The moving blade of a hand shear, 2,000 a year, swings on an 18 mm journal from 13° above level to 6.3° below, and is driven by a 13 mm pin 210 mm ahead of that pivot. Taking the pivot as datum, it shears against a level fixed edge 43 mm below, running from 27 to 227 mm ahead, and when raised it must also line up with a fixed 14 mm die, 68.2 mm ahead and 2.5 mm above, to crop 13 mm bar at 40 kN; the pin pushes with up to 19 kN if the blade jams. A stop meets its back 20 mm above the line from pivot to pin; one side slides on a steel plate, the other cuts, and owners regrind it.

With a straight edge, the angle to the fixed edge would change by the whole 19° swing. I arch the edge through three points, a radius of about 603 mm, and the angle stays between 10° and 14° as the crossing runs forward.

The blade is 11.5 mm O1, laser cut with stock on the edge, then bevelled, bored, hardened to 57 HRC and ground on both faces. The 8° bevel leaves the sharp edge on the side that meets the fixed blade.

The crop hole is 14 mm, at 67 mm ahead and 13 mm below the pin line, which meets the die when raised. The blade is about 72 mm deep there and the hole lies near mid-depth, where bending is least. The pin's 19 kN, some 140 mm further on, gives about 280 MPa at that section.

The back is a straight flat 20 mm above the pin line for the stop. It leaves 11 mm of metal over the pivot bore. A 22 mm radius eases the inside corner at the heel.

The part in FreeCAD (millimetres):

```python
"""Upper blade."""

import FreeCAD as App
import Part
from FreeCAD import Vector
from math import radians, sqrt, tan

BLADE_T, BLADE_R = 11.5, 20  # upper blade; the arm's hub and crank are as thick
RELIEF = 8  # degrees of bevel behind both cutting edges
BLADE_EDGE = [(25, -53), (120, -46), (228, -19)]  # heel, middle and tip of the arch, from the pivot
BLADE_REACH, HEEL_R, TIP_R = 210, 22, 10
ROD_AT = (67, -13)
ROD_HOLE = 14
LINK_T = 8
PIVOT_RING = (18, 25, 1.5)
SPIGOT, TAKE_UP = 9.5, 1  # depth of the journals' seats in the upper plate; room beyond a journal's end
PIVOT_BOLT = (14, 18, PIVOT_RING[2] + BLADE_T + SPIGOT - TAKE_UP, 46)
LINK_BOLT = (10, 13, 2 * LINK_T + BLADE_T - TAKE_UP, 44)


def upper_blade_outline(stock=0):
    heel, middle, tip = [Vector(x, y - stock, 0) for x, y in BLADE_EDGE]
    tip_start = Vector(tip.x, BLADE_R - TIP_R, 0)
    tip_mid = Vector(tip.x - TIP_R + TIP_R / sqrt(2), BLADE_R - TIP_R + TIP_R / sqrt(2), 0)
    tip_end = Vector(tip.x - TIP_R, BLADE_R, 0)
    hub_top, hub_bottom = Vector(0, BLADE_R, 0), Vector(0, -BLADE_R, 0)
    heel_start = Vector(heel.x - HEEL_R, -BLADE_R, 0)
    heel_mid = Vector(heel.x - HEEL_R + HEEL_R / sqrt(2), -BLADE_R - HEEL_R + HEEL_R / sqrt(2), 0)
    heel_end = Vector(heel.x, -BLADE_R - HEEL_R, 0)
    outline = [
        Part.Arc(heel, middle, tip),
        Part.LineSegment(tip, tip_start),
        Part.Arc(tip_start, tip_mid, tip_end),
        Part.LineSegment(tip_end, hub_top),
        Part.Arc(hub_top, Vector(-BLADE_R, 0, 0), hub_bottom),
        Part.LineSegment(hub_bottom, heel_start),
        Part.Arc(heel_start, heel_mid, heel_end),
        Part.LineSegment(heel_end, heel),
    ]
    return Part.Face(Part.Wire([curve.toShape() for curve in outline]))


arch = Part.Arc(*[Vector(x, y, 0) for x, y in BLADE_EDGE]).toShape().Curve
blade = upper_blade_outline(stock=5).extrude(Vector(0, 0, BLADE_T))
# bevel behind the cutting edge
blade = blade.common(Part.makeCone(arch.Radius - BLADE_T * tan(radians(RELIEF)), arch.Radius, BLADE_T, arch.Center))
for (x, y), d in (((0, 0), PIVOT_BOLT[1]), (ROD_AT, ROD_HOLE), ((BLADE_REACH, 0), LINK_BOLT[1])):
    blade = blade.cut(Part.makeCylinder(d / 2, BLADE_T + 2, Vector(x, y, -1)))

result = blade
Part.show(result)
```
